This flange is the last turning part of a welding robot's wrist. It takes the torch, and the torch cable passes through it.

All levels are z from the wrist centre outward.

- A ring gear, bore 56 and 65 over its root, sits at z 83 to 95 and brings up to 15 N m. No room for keys or screws.
- Felt ring round the inner end, bore 55, z 80 to 84.
- The wrist body's floor, with a bore of 50 for the cable, lies at z 80. The flange turns clear of it.
- Thin crossed roller bearing 60 x 76 x 8, z 95 to 103.
- Seal lip for a 65 shaft, z 109 to 114.
- Torches bear on a face at z 120. They have a recess of 62, 4 deep, eight 4.5 holes on a 56 circle from 22.5 degrees, and a 4 mm pin hole at radius 28, 0 degrees.
- Clear way for the cable: 50.
- Tool: 6 kg, centre of gravity 100 beyond the face; bending moment up to 43 N m.
- ±210 degrees at 630 degrees/s; 300 a year.

Between a 50 way for the cable and a 62 recess in the torch, only 6 mm of wall is left for M4 threads, with 1 mm on either side of them. That speaks for steel; C45 is turned, then drilled and tapped, and ground where bearing and gear sit and where the seal's lip runs.

The diameters step up from the inner end, so gear and bearing both slide on from there: 56.08 for the gear, 60.01 for the bearing, 65 for the seal. The boss of 61.96 is 5 long and centres the torch.

The seal goes on last, over the boss. A square step from there to 65, with a chamfer of only 0.3, can fold or cut the lip. So the step is a taper of 30 degrees to the axis, from 61.96 at z 115 to 65 at z 112.4; the lip runs further in, near z 111.

The gear is held by its press fit of 0.08. Taken as two thin rings, they press on each other with about 19 MPa, which holds 0.12 × 19 × 2π × 28² × 12 = 135 N m, nine times the peak.

Eight M4 threads are 8 deep. The pin hole, reamed 6.5 deep, lies midway between two of them and sets the torch's angle.

The part in FreeCAD (millimetres):

```python
"""Tool flange."""

import math
import FreeCAD as App
import Part
from FreeCAD import Vector

SLIP = 0.04
PRESS = 0.04
BEARING_FIT = 0.01
PITCH = {3: 0.5, 4: 0.7, 5: 0.8, 6: 1, 8: 1.25, 10: 1.5, 12: 1.75, 16: 2}
WRIST = 120
WRIST_BORE = 50
WRIST_FOOT = 97


def polar(radius, angle, at=(0, 0)):
    return at[0] + radius * math.cos(math.radians(angle)), at[1] + radius * math.sin(math.radians(angle))


def ring(count, d, start=0, at=(0, 0)):
    return [polar(d / 2, start + 360 * k / count, at) for k in range(count)]


def turned(half_section):
    """The solid of a half section (radius, z), turned about the Z axis."""
    points = [Vector(r, 0, z) for r, z in half_section]
    face = Part.Face(Part.makePolygon(points + points[:1]))
    return face.revolve(Vector(0, 0, 0), Vector(0, 0, 1), 360)


def tap_drill(d):
    return round(d - PITCH[d] + 0.01, 1)


def tapped(at, d, start, end):
    """A metric thread; a blind one is drilled three pitches deeper."""
    r, core, floor = d / 2, tap_drill(d) / 2, end - 3 * PITCH[d]
    point = math.tan(math.radians(20))
    tool = turned([(0, start), (r, start), (r, end), (core, end), (core, floor), (0, floor - core * point)])
    return [tool.translated(Vector(x, y, 0)) for x, y in at]


def reamed(at, d, start, end):
    r, point = d / 2, math.tan(math.radians(20))
    tool = turned([(0, start), (r, start), (r, end), (0, end - r * point)])
    return [tool.translated(Vector(x, y, 0)) for x, y in at]


FLANGE_BEARING = (60, 76, 8)
LAY_FOOT = 80
RING_BORE = 56
TOOL_HOLES, TOOL_PIN, FLANGE_BEARING_Z = ring(8, 56, 22.5), [(28, 0)], (WRIST_FOOT - 2, WRIST_FOOT + 6)
FLANGE_TOP = LAY_FOOT + 0.5
RING_SEAT = RING_BORE + 2 * PRESS
SEAL_D, BOSS_D, BOSS_FOOT = 65, 62 - SLIP, WRIST - 5
SEAL_TAPER = (SEAL_D - BOSS_D) / 2 / math.tan(math.radians(30))  # length of the taper that the seal's lip slides up from the boss
EDGE = 0.3  # chamfer of the square outer edges

bore_r, ring_r, seal_r, boss_r = WRIST_BORE / 2, RING_SEAT / 2, SEAL_D / 2, BOSS_D / 2
bearing_r = (FLANGE_BEARING[0] + BEARING_FIT) / 2
bearing_foot, bearing_top = FLANGE_BEARING_Z

# hollow-wrist torch flange: bore 50, boss 62 x 5, 8 x M4 on 56
TOOL_FLANGE = [
    (bore_r + EDGE, FLANGE_TOP),
    (ring_r - EDGE, FLANGE_TOP),
    (ring_r, FLANGE_TOP + EDGE),
    (ring_r, bearing_foot),
    (bearing_r - EDGE, bearing_foot),
    (bearing_r, bearing_foot + EDGE),
    (bearing_r, bearing_top),
    (seal_r - EDGE, bearing_top),
    (seal_r, bearing_top + EDGE),
    (seal_r, BOSS_FOOT - SEAL_TAPER),
    (boss_r, BOSS_FOOT),
    (boss_r, WRIST - EDGE),
    (boss_r - EDGE, WRIST),
    (bore_r + EDGE, WRIST),
    (bore_r, WRIST - EDGE),
    (bore_r, FLANGE_TOP + EDGE),
]
TOOL_FLANGE_CUTS = tapped(TOOL_HOLES, 4, WRIST, WRIST - 8) + reamed(TOOL_PIN, 4, WRIST, WRIST - 6.5)

result = turned(TOOL_FLANGE)
for tool in TOOL_FLANGE_CUTS:
    result = result.cut(tool)

Part.show(result)
```
